We need 100 a year of the piece that holds one foam float of a small twin-hull boat and joins it to the box and the paddle drive. One part must serve both sides. The datum is the middle of the float's axis: x outboard, y along the float, z up.

- Float: soft foam, 58 across, 145 long, removable.
- Box: stands on the frame at z = 32. M3 screws from below at x = -37, y = ±27 clamp 3 mm, and the box must slide 6 mm either way along y. Keep outboard of x = -44.
- Drive: a housing 28 wide and 24 high bears on the plane x = 32, centred on z = 24. Three M2 countersunk screws come from inside at (y, z) = (±11, 27) and (0, 14.5). Two wires leave inboard at z = 32.4.

A push on the camera can lift the box with 55 N, shared by its two screws. The printer bed is 180 x 180 mm. It lives in fresh water.

The foam needs holding only at its ends, so most of the frame can be open. Two rings, 64 across and 10 deep, each give a socket 7.5 deep behind a 2.5 mm spoked wall. Between them the opening is 130 long, so the float is bent in and springs straight.

PETG stands the water, and at 150 x 75 mm the frame fits the bed. It prints deck down, which makes the box's seat flat. The ring crowns and the dips in the deck need supports.

The inner rail is 12 x 3 with slots for the sliding screws. Under 55 N, with its ends built in, it sees about 41 MPa near the rings. That is close to PETG's strength, so this is the place to test.

The outer rail is 3 thick and 13 high, and deepens to 26 behind the drive to take the lowest screw. A notch 20 wide and 4.5 deep lets the wires inboard. The part is symmetrical end to end, so turning it round makes the other side.

The part in CadQuery (millimetres):

```python
"""Float frame. About the float's axis; the motor's side is +x."""

import math
import cadquery as cq

M3_CLEAR = 3.4
FLOAT_X = 55.5
FLOAT_D = 58
FRAME_L, FRAME_W = 150, 75
RING_R, RING_DEPTH = 32, 10
END_WALL = 2.5
FLOAT_L = FRAME_L - 2 * END_WALL
WINDOW_R, SPOKE_W, EYE_R, EYE_HOLE_R = 28.6, 11, 12.6, 11
RAIL_T = 3
INNER_RAIL_W, INNER_RAIL_BLEND = 12, 7
OUTER_RAIL_H, OUTER_RAIL_BLEND = 13, 8
APRON_H, APRON_W = 26, 64  # the outer rail deepens behind the motor
DIP_R, DIP_ANGLE = 10, 21
OPENING_R, FRAME_CORNER_R = 5, 6
NOTCH_W, NOTCH_H = 20, 4.5
HULL_BOLT_X = FLOAT_X + RING_R - FRAME_W + INNER_RAIL_W / 2
HULL_BOLT_Y, TRIM = 27, 6  # the box slides TRIM either way to level the boat for a heavier camera
AXLE_DROP = 8
POD_SCREWS = [(-11, 3), (11, 3), (0, -9.5)]
POD_SCREW_CLEAR = 2.3
POD_SCREW_HEAD = 4.5


def polar(radius, angle):
    return radius * math.cos(math.radians(angle)), radius * math.sin(math.radians(angle))


inner, under = RING_R - FRAME_W, RING_R - RAIL_T
half_open = FRAME_L / 2 - RING_DEPTH
dip_x, dip_z = polar(RING_R + DIP_R, 90 - DIP_ANGLE)
dip_end = (dip_x + math.sqrt(DIP_R**2 - (dip_z - RING_R) ** 2), RING_R)
blend_angle = 180 - math.degrees(math.asin((under - INNER_RAIL_BLEND) / (RING_R + INNER_RAIL_BLEND)))
blend_end = (polar(RING_R + INNER_RAIL_BLEND, blend_angle)[0], under)
rail_foot, apron_foot = RING_R - OUTER_RAIL_H, RING_R - APRON_H

frame = (
    cq.Workplane("XZ", origin=(0, FRAME_L / 2, 0))
    .moveTo(*blend_end)
    .lineTo(inner, under)
    .lineTo(inner, RING_R)
    .lineTo(0, RING_R)
    .threePointArc(polar(RING_R, 90 - DIP_ANGLE / 2), polar(RING_R, 90 - DIP_ANGLE))
    .threePointArc((dip_x, dip_z - DIP_R), dip_end)
    .lineTo(RING_R, RING_R)
    .lineTo(RING_R, 0)
    .threePointArc((0, -RING_R), polar(RING_R, blend_angle))
    .threePointArc((blend_end[0] + INNER_RAIL_BLEND, under - INNER_RAIL_BLEND), blend_end)
    .close()
    .extrude(FRAME_L)
    .edges("|Z")
    .edges("<X")
    .fillet(FRAME_CORNER_R)
)

# Open top, open inner side
top_opening = (
    cq.Workplane("XY")
    .box(FRAME_W - INNER_RAIL_W - RAIL_T, 2 * half_open, 4 * RING_R)
    .edges("|Z")
    .fillet(OPENING_R)
    .translate(((inner + INNER_RAIL_W + under) / 2, 0, 0))
)
side_opening = (
    cq.Workplane("XY")
    .box(FRAME_W, 2 * half_open, 2 * RING_R)
    .translate((-FRAME_W / 2, 0, under - RING_R))
)
frame = frame.cut(top_opening).cut(side_opening)

# Window under the outer rail, with the apron behind the motor
window = (
    cq.Workplane("YZ")
    .moveTo(-APRON_W / 2, rail_foot)
    .lineTo(-half_open, rail_foot)
    .lineTo(-half_open, -2 * RING_R)
    .lineTo(half_open, -2 * RING_R)
    .lineTo(half_open, rail_foot)
    .lineTo(APRON_W / 2, rail_foot)
    .spline([(0, apron_foot)], tangents=[(-1, 0), (-1, 0)], includeCurrent=True)
    .spline([(-APRON_W / 2, rail_foot)], tangents=[(-1, 0), (-1, 0)], includeCurrent=True)
    .close()
    .extrude(2 * RING_R)
    .edges("|X")
    .edges("<Y or >Y")
    .edges(">Z")
    .fillet(OUTER_RAIL_BLEND)
)
frame = frame.cut(window)

# Sockets for the float, and the spoked ends
sockets = cq.Workplane("XZ", origin=(0, FLOAT_L / 2, 0)).circle(FLOAT_D / 2).extrude(FLOAT_L)
spoke = cq.Workplane("XY").box(2 * FLOAT_D, 3 * FRAME_L, SPOKE_W)
spoked = (
    cq.Workplane("XZ", origin=(0, FRAME_L, 0))
    .circle(WINDOW_R)
    .circle(EYE_R)
    .extrude(2 * FRAME_L)
    .cut(spoke.rotate((0, 0, 0), (0, 1, 0), 45))
    .cut(spoke.rotate((0, 0, 0), (0, 1, 0), -45))
    .edges("|Y")
    .filter(lambda e: abs(e.Center().z) > 1)
    .fillet(0.5)
)
eye = cq.Workplane("XZ", origin=(0, FRAME_L, 0)).circle(EYE_HOLE_R).extrude(2 * FRAME_L)
frame = frame.cut(sockets).cut(spoked).cut(eye)

# Notch for the motor wires
notch_r = (NOTCH_W**2 / 4 + NOTCH_H**2) / (2 * NOTCH_H)
notch = cq.Workplane("YZ").center(0, RING_R - NOTCH_H + notch_r).circle(notch_r).extrude(2 * RING_R)
frame = frame.cut(notch)

pod_plane = cq.Plane(origin=(under, 0, RING_R - AXLE_DROP), xDir=(0, -1, 0), normal=(-1, 0, 0))
frame = (
    frame.copyWorkplane(cq.Workplane(pod_plane))
    .pushPoints([(-y, z) for y, z in POD_SCREWS])
    .cskHole(POD_SCREW_CLEAR, POD_SCREW_HEAD, 90, depth=RAIL_T)
)

# Slots for the hull screws
frame = (
    frame.copyWorkplane(cq.Workplane("XY", origin=(0, 0, RING_R)))
    .pushPoints([(HULL_BOLT_X - FLOAT_X, y) for y in (-HULL_BOLT_Y, HULL_BOLT_Y)])
    .slot2D(2 * TRIM + M3_CLEAR, M3_CLEAR, 90)
    .cutBlind(-RAIL_T)
)

result = frame
```
